The front of a hospital robot has a door through which its battery is changed. Design the door leaf. Positions are from the middle of the opening.

- Opening: 526.2 × 131.2 mm, corner radius 3, in a flat 2 mm sheet wall. The leaf lies flush in it.
- Two hinges at x ±152 on the lower edge. Their knuckles are 37 mm long and 7 mm thick, centred 65 mm below the middle. Each leaf fixes at two points, 22 mm apart and 52 mm below the middle, with M3 nuts inside.
- A key lock, 16 mm round with two flats 14 mm apart, sits 47 mm above the middle.
- Two sensors look out at x ±212. Each view is 72 mm wide at the top, 47 mm above the middle, and 52 mm wide at the bottom, 3 mm above it. These widths are to sharp corners; the scoop behind each opening has them rounded to 8 mm.
- No fixings may show outside. Wiped daily.
- 50 a year.

The wall is a flat 2 mm sheet, so a leaf of the same thickness lies flush with it inside and out. I cut it by laser from 5052 aluminium, which resists disinfectant under its paint. It weighs about 0.3 kg, light enough for two small hinges.

It measures 523.8 × 128.8 mm and leaves an even gap of 1.2 mm all round. That allows for paint and for the play of the hinges.

Two notches in the lower edge, 39 mm long, make room for the knuckles. Four 3 mm holes take self-clinching studs: their heads sit flush under the paint, and the hinges are bolted on from behind, so nothing shows.

The lock's hole has two flats, 14.4 mm apart, so the lock can't turn in the sheet when the key does. The sensor openings follow the given views, with corners rounded to 8 mm for the cloth. Almost 16 mm of sheet remains outside them.

CAD program (build123d, mm):

```python
"""Hatch."""

from functools import cache
from build123d import *

SIDES = (-1, 1)  # left and right, or front and rear
SHELL_T = 2
HATCH_W = 525
HATCH_H = 130
HATCH_Z = 177
HATCH_GAP = 1.2
HINGE_X = 152
HINGE_L = 37
HINGE_D = 7
HINGE_STUD_PITCH = 22
HINGE_STUD_Z = 13
LOCK_Z = 224
LOCK_D = 16
LOCK_FLATS = 14
POD_X = 212
POD_Z = 193
SCOOP_TOP_W, SCOOP_BOTTOM_W, SCOOP_ABOVE, SCOOP_BELOW = 72, 52, 31, 13
HINGE_STUD_XS = [s * HINGE_X + k * HINGE_STUD_PITCH / 2 for s in SIDES for k in SIDES]


def drill(places, d, depth=None):
    with Locations(*places):
        Hole(d / 2, depth)


def cut_lock_hole(at, turn=0):
    """Its two flats keep the lock from turning."""
    with BuildSketch() as hole:
        with Locations(at):
            Circle(LOCK_D / 2 + 0.2)
            Rectangle(LOCK_FLATS + 0.4, 2 * LOCK_D, rotation=turn, mode=Mode.INTERSECT)
    extrude(hole.sketch, amount=SHELL_T, both=True, mode=Mode.SUBTRACT)


def scoop_outline(grow=0, z=0):
    top, bottom = SCOOP_TOP_W / 2 + grow, SCOOP_BOTTOM_W / 2 + grow
    with BuildSketch(Plane.XY.offset(z)) as outline:
        Polygon((-bottom, -SCOOP_BELOW - grow), (bottom, -SCOOP_BELOW - grow), (top, SCOOP_ABOVE + grow), (-top, SCOOP_ABOVE + grow), align=None)
        fillet(outline.vertices(), 8 + grow)
    return outline.sketch


@cache
def make_hatch():
    """The outer face is z = 0."""
    with BuildPart() as hatch:
        with BuildSketch():
            RectangleRounded(HATCH_W - HATCH_GAP, HATCH_H - HATCH_GAP, 2)
            with Locations(*[(s * POD_X, POD_Z - HATCH_Z) for s in SIDES]):
                add(SCOOP, mode=Mode.SUBTRACT)
            with Locations(*[(s * HINGE_X, -HATCH_H / 2) for s in SIDES]):
                Rectangle(HINGE_L + 2, HINGE_D + 1, mode=Mode.SUBTRACT)
        extrude(amount=-SHELL_T)
        cut_lock_hole((0, LOCK_Z - HATCH_Z))
        drill([(x, HINGE_STUD_Z - HATCH_H / 2) for x in HINGE_STUD_XS], 3)
    return hatch.part


SCOOP = scoop_outline()

result = make_hatch()
```
